Job: carry the power socket on top of a servo motor and lead its wires inside, dry and earthed. The datum is the pedestal's centre on the housing's flat top.

- Housing: four M4 threads, ±15.5 mm along the motor and ±31 across. The flat ends 25 mm behind the centre, where another part begins. A window for the wires lies 8 to 21 mm behind the centre, ±22 across. Joint sealed with 1.5 mm rubber sheet.
- Socket: flange 50.8 mm square, four M4 x 10 screws 39.7 mm apart, body 36 mm across and 5 deep, solder cups 10 deep, sealed with a ring of the same sheet, 38 to 45.5 mm across.
- Socket seat no higher than 45 mm.
- Three 4.2 mm leads turn back to the window at a radius of about 12.6 mm. A fourth, the earth, ends in an M6 lug inside.
- Coolant splash, IP65. Yearly need: 6,000.

The wires set the height. Below the solder cups they need more than one bend radius, so the socket seat lies 31.7 mm above the housing. The body is a 53.5 mm square box, die cast in A380 and open below, with 4 mm walls. The rear wall is 5.5 mm, so that the gasket under it stays on the housing's flat.

Two ears, 73 mm over both, seat on the housing metal to metal. The channel between them is 1.2 mm deep, which squeezes the sheet by a fifth, and the bare ears earth the body. A 47 mm recess does the same under the socket.

The socket's screws stand outside its gasket, so their holes end blind in bosses. One front corner carries the M6 earth thread, cut from below and faced bare; the lug goes on before the pedestal is fitted.

CAD program (CadQuery, mm):

```python
"""Pedestal. Its ears seat on the housing, clear of the part that begins where the flat ends; the channel between them sets the gasket's squeeze.

Z = 0 is the channel's floor, 1.2 above the housing's flat top, so the ears seat at z = -1.2. X points to the motor's rear.
"""

import math
import cadquery as cq

HOUSING_Z = (24.5, 145)
DRAFT, STOCK = 1, 0.6               # die castings: degrees, and metal left for machining
GASKET_GAP = 1.2
TOWER_WALL = 6
POWER_Z = 120
PEDESTAL_W, PEDESTAL_H, PEDESTAL_R = 53.5, 30.5, 5
PEDESTAL_WALL, PEDESTAL_BACK = 4, 5.5                   # the rear wall is thicker, so that the gasket stays on the housing
GASKET_END = HOUSING_Z[1] - 0.5 - POWER_Z
FOOT_W, FOOT_T, FOOT_BLEND, FOOT_SCREWS, FOOT_SPOT = 73, 2.6, 2, (31, 62), 7.5
EARTH_AT, EARTH_BOSS_R, EARTH_THREAD = (-16.5, -16.5, 7.5), 6, (12, 13.5)       # M6, from below, in a front corner of the pedestal
SOCKET_SCREWS = 39.7
SOCKET_HOLE, SOCKET_THREAD = 37, (7.6, 8.8)             # the opening under a receptacle; thread and hole depths of its screws
SOCKET_BOSS_R, SOCKET_BOSS_H = 3.5, 10.5                # in the pedestal the screws stand outside the gasket, so their holes end blind in bosses
SOCKET_RECESS = 47


def slope(depth, degrees=DRAFT):
    return depth * math.tan(math.radians(degrees))


CORNERS = ((1, 1), (-1, 1), (-1, -1), (1, -1))
SOCKET_HOLES = [(sx * SOCKET_SCREWS / 2, sy * SOCKET_SCREWS / 2) for sx, sy in CORNERS]
FOOT_HOLES = [(sx * FOOT_SCREWS[0] / 2, sy * FOOT_SCREWS[1] / 2) for sx, sy in CORNERS]


def rounded_block(width, length, radius, base, height, taper=DRAFT):
    """A drafted block with round corners, centred on its base point."""
    profile = cq.Sketch().rect(width, length).vertices().fillet(radius)
    return cq.Workplane("XY").placeSketch(profile).extrude(height, taper=taper).translate(base)


def tapped_hole(d, thread, drill, core):
    """A blind tapped hole that goes down from the origin: thread, core hole and drill point."""
    return (
        cq.Workplane("XZ")
        .polyline([(0, 0), (d / 2, 0), (d / 2, -thread), (core / 2, -thread), (core / 2, -drill), (0, -drill - slope(core / 2, 20))])
        .close()
        .revolve(360, (0, 0, 0), (0, 1, 0))
    )


sole, ceiling, (earth_x, earth_y, earth_z) = -GASKET_GAP - STOCK, PEDESTAL_H - TOWER_WALL, EARTH_AT

ears = rounded_block(PEDESTAL_W, FOOT_W, PEDESTAL_R, (0, 0, sole), FOOT_T - sole).faces(">Z").edges().fillet(1)
walls = rounded_block(PEDESTAL_W, PEDESTAL_W, PEDESTAL_R, (0, 0, sole), PEDESTAL_H - sole)

# blend between each ear and the wall
blend_top = PEDESTAL_W / 2 - slope(FOOT_T + FOOT_BLEND - sole)
blend_foot = blend_top + FOOT_BLEND
blend_mid = (blend_foot - FOOT_BLEND * math.sqrt(0.5), FOOT_T + FOOT_BLEND - FOOT_BLEND * math.sqrt(0.5))
blend = (
    cq.Workplane("YZ")
    .moveTo(-blend_foot, FOOT_T)
    .lineTo(blend_foot, FOOT_T)
    .threePointArc(blend_mid, (blend_top, FOOT_T + FOOT_BLEND))
    .lineTo(-blend_top, FOOT_T + FOOT_BLEND)
    .threePointArc((-blend_mid[0], blend_mid[1]), (-blend_foot, FOOT_T))
    .close()
    .extrude(PEDESTAL_W / 2 - PEDESTAL_R, both=True)
)

room = (
    rounded_block(
        PEDESTAL_W - PEDESTAL_WALL - PEDESTAL_BACK, PEDESTAL_W - 2 * PEDESTAL_WALL, 4,
        ((PEDESTAL_WALL - PEDESTAL_BACK) / 2, 0, sole), ceiling - sole, 2 * DRAFT,
    )
    .faces(">Z").edges().fillet(0.8)
)
pedestal = ears.union(walls).union(blend).cut(room)

# earth boss
pedestal = pedestal.union(
    rounded_block(
        2.4 * EARTH_BOSS_R, 2.4 * EARTH_BOSS_R, EARTH_BOSS_R,
        (earth_x - 0.2 * EARTH_BOSS_R, earth_y - 0.2 * EARTH_BOSS_R, earth_z), ceiling - earth_z, -2 * DRAFT,
    )
)

# bosses in the other three corners, under the receptacle's screws
boss_at = SOCKET_SCREWS / 2 + 0.3 * SOCKET_BOSS_R
for sx, sy in ((1, -1), (1, 1), (-1, 1)):
    pedestal = pedestal.union(
        rounded_block(
            2.6 * SOCKET_BOSS_R, 2.6 * SOCKET_BOSS_R, SOCKET_BOSS_R,
            (sx * boss_at, sy * boss_at, PEDESTAL_H - SOCKET_BOSS_H), SOCKET_BOSS_H - TOWER_WALL, -2 * DRAFT,
        )
    )

opening = cq.Solid.makeCone(SOCKET_HOLE / 2, SOCKET_HOLE / 2 + 0.3, TOWER_WALL + STOCK, cq.Vector(0, 0, ceiling), cq.Vector(0, 0, 1))
pedestal = pedestal.cut(cq.Workplane(obj=opening))

# the ears' seats, and the gasket's channel between them
below_seats = cq.Workplane("XY", origin=(0, 0, -GASKET_GAP)).rect(2 * FOOT_W, 2 * FOOT_W).extrude(-2 * STOCK)
channel = (
    cq.Workplane("XY")
    .rect(FOOT_W, PEDESTAL_W)
    .extrude(-GASKET_GAP)
    .union(cq.Workplane("XY").center(GASKET_END + PEDESTAL_R / 2, 0).rect(PEDESTAL_R, FOOT_W).extrude(-GASKET_GAP))
)
pedestal = pedestal.cut(below_seats).cut(channel)

# receptacle's recess and screws
pedestal = pedestal.copyWorkplane(cq.Workplane("XY", origin=(0, 0, PEDESTAL_H))).hole(SOCKET_RECESS, GASKET_GAP)
for x, y in SOCKET_HOLES:
    pedestal = pedestal.cut(tapped_hole(4, *SOCKET_THREAD, 3.3).translate((x, y, PEDESTAL_H)))

pedestal = (
    pedestal.copyWorkplane(cq.Workplane("XY", origin=(0, 0, FOOT_T + FOOT_BLEND)))
    .pushPoints(FOOT_HOLES)
    .cboreHole(4.5, FOOT_SPOT, FOOT_BLEND, FOOT_BLEND + FOOT_T + GASKET_GAP)
)
pedestal = pedestal.cut(tapped_hole(6, *EARTH_THREAD, 5).rotate((0, 0, 0), (1, 0, 0), 180).translate(EARTH_AT))

result = pedestal
```
